A boom is a channel of 4 mm steel, open at the top. Bolts through its floor hold it on a column at one end, and hold a robot head under it at the other. This part lies across the floor and takes the bolts' load to the channel's sides.

Datum: the middle of the floor's width.
- The floor is flat for 150 mm to each side, where the bends begin.
- At the column, two of these parts lie 120 mm apart. Each takes two M10 bolts, 105 mm either side of the middle, that press down with 1.3 kN each.
- Midway between those two stands a cable seal 78 mm across.
- Over the head, each of the other two takes one M10 bolt in the middle, with 0.5 kN.
- All four should be the same piece. Indoors. 200 a year.

The seal settles the width: 120 - 78 leaves 42 mm, so the bar is 40 mm wide. At 296 mm long it ends 2 to 3 mm before the bends, close enough to weld into the corners.

Thickness follows from the column's bolts. Each 1.3 kN acts 43 mm inside the bar's end, which makes 56 Nm. Across a hole, 29 mm of width and 10 mm of thickness give 483 mm³, so 116 MPa, about half of what S235 yields at. The 4 mm floor alone, over the same width, would see some 720 MPa.

The head's 0.5 kN in the middle gives 37 Nm and 77 MPa.

Three 11 mm holes, at the middle and at ±105 mm, let one piece serve both places. It is a flat laser-cut bar with 3 mm corners, welded in and coated with the boom.

The part in build123d (millimetres):

```python
"""Boom bar."""

import math
from collections import namedtuple
from build123d import *

BOOM_BOLT_X = 105
BAR_L, BAR_W, BAR_T = 296, 40, 10  # bars across the boom's floor take the bolts' load to its sides
PITCH = {3: 0.5, 4: 0.7, 5: 0.8, 6: 1.0, 8: 1.25, 10: 1.5, 12: 1.75}
CLEAR = {3: 3.4, 4: 4.5, 5: 5.5, 6: 6.6, 8: 9, 10: 11}
REAM_LEAD_IN = 0.3
Z = Vector(0, 0, 1)


def spot(at, up=Z, x=None):
    return Plane(origin=at, z_dir=up, x_dir=x).location


def pierce(points, d):
    """Round holes in the open sketch."""
    with Locations(*points):
        Circle(d / 2, mode=Mode.SUBTRACT)


def section(outside, inside=None):
    """The half section of a round piece, to be revolved about Z."""
    inside = inside or [(0, outside[0][1]), (0, outside[-1][1])]
    return Face(Wire.make_polygon([(r, 0, z) for r, z in [*outside, *inside[::-1]]]))


def drill_depth(bore):
    """How deep the drill's full diameter goes."""
    return bore.depth + (0 if not bore.blind else 2 * PITCH[bore.d] if bore.kind == "tap" else 1 if bore.kind == "ream" else 0)


def drill(bores):
    """Cuts these holes in the open part."""
    cuts = []
    for b in bores:
        r, deep = b.d / 2, drill_depth(b)
        core = {"tap": r - PITCH.get(b.d, 0) / 2, "ream": r - 0.03}.get(b.kind, r)
        line = [(r, -1), (r, b.depth)]
        if b.kind == "sink":  # ISO 10642
            head, r = 1.12 * b.d, CLEAR[b.d] / 2
            line = [(head, -1), (head, 0), (r, head - r), (r, b.depth)]
        if b.kind == "ream":
            line = [(r + REAM_LEAD_IN, -1), (r + REAM_LEAD_IN, 0), (r, REAM_LEAD_IN), (r, b.depth)]
        if deep > b.depth:
            line += [(core, b.depth), (core, deep)]
        cuts.append(spot(b.at, b.along) * Solid.revolve(section(line, [(0, -1), (0, deep + 0.6 * core * b.blind)]), 360, Axis.Z))
    add(cuts, mode=Mode.SUBTRACT)


Sheet = namedtuple("Sheet", "flat t bends base place bores", defaults=((), (0, 0), Plane.XY, ()))
K_FACTOR = 0.38


def allowance(t, angle=90):
    return math.radians(abs(angle)) * t * (1 + K_FACTOR)


def fold(sheet):
    """Adds the sheet to the open part: its flat panels, and a curved strip for each bend."""
    t, zones = sheet.t, []
    for a, b, angle in sheet.bends:
        a, b = Vector(a), Vector(b)
        across = (b - a).normalized().cross(Z) * allowance(t, angle) / 2
        zones.append((Face(Wire.make_polygon([a - across, b - across, b + across, a + across])), across, angle))
    flat = sheet.flat.faces()[0]
    panels = (flat - [zone for zone, _, _ in zones]).faces() if zones else [flat]
    under = lambda point: next(k for k, face in enumerate(panels) if face.is_inside(point))
    places, solids = {under(sheet.base) if zones else 0: sheet.place.location}, []
    strips = [(strip, across, angle) for zone, across, angle in zones for strip in (flat & zone).faces()]
    while strips:
        strip, across, angle = strips.pop(0)
        mid = strip.center()
        across = across if under(mid - across * 1.01) in places else -across
        if (parent := under(mid - across * 1.01)) not in places:
            strips.append((strip, across, angle))
            continue
        along = across.normalized().cross(Z) * math.copysign(1, angle)
        centre = mid - across + Z * (2 * t if angle > 0 else -t)
        ends = [mid - across + along * (side * strip.area / across.length / 4) for side in (-1, 1)]
        start = Face(Wire.make_polygon([*ends, ends[1] + Z * t, ends[0] + Z * t]))
        solids.append(places[parent] * Solid.revolve(start, abs(angle), Axis(centre, along)))
        places[under(mid + across * 1.01)] = places[parent] * Pos(centre) * Location((0, 0, 0), tuple(along), abs(angle)) * Pos(-centre - across * 2)
    add(solids + [places[k] * Solid.extrude(face, Z * t) for k, face in enumerate(panels)])
    if sheet.bores:
        drill(sheet.bores)


def sheet_boom_bar():
    with BuildSketch() as flat:
        RectangleRounded(BAR_L, BAR_W, 3)
        pierce([(s * BOOM_BOLT_X, 0) for s in (-1, 0, 1)], CLEAR[10])
    return Sheet(flat.sketch, BAR_T)


sheet = sheet_boom_bar()

with BuildPart() as piece:
    fold(sheet)

result = piece.part
```
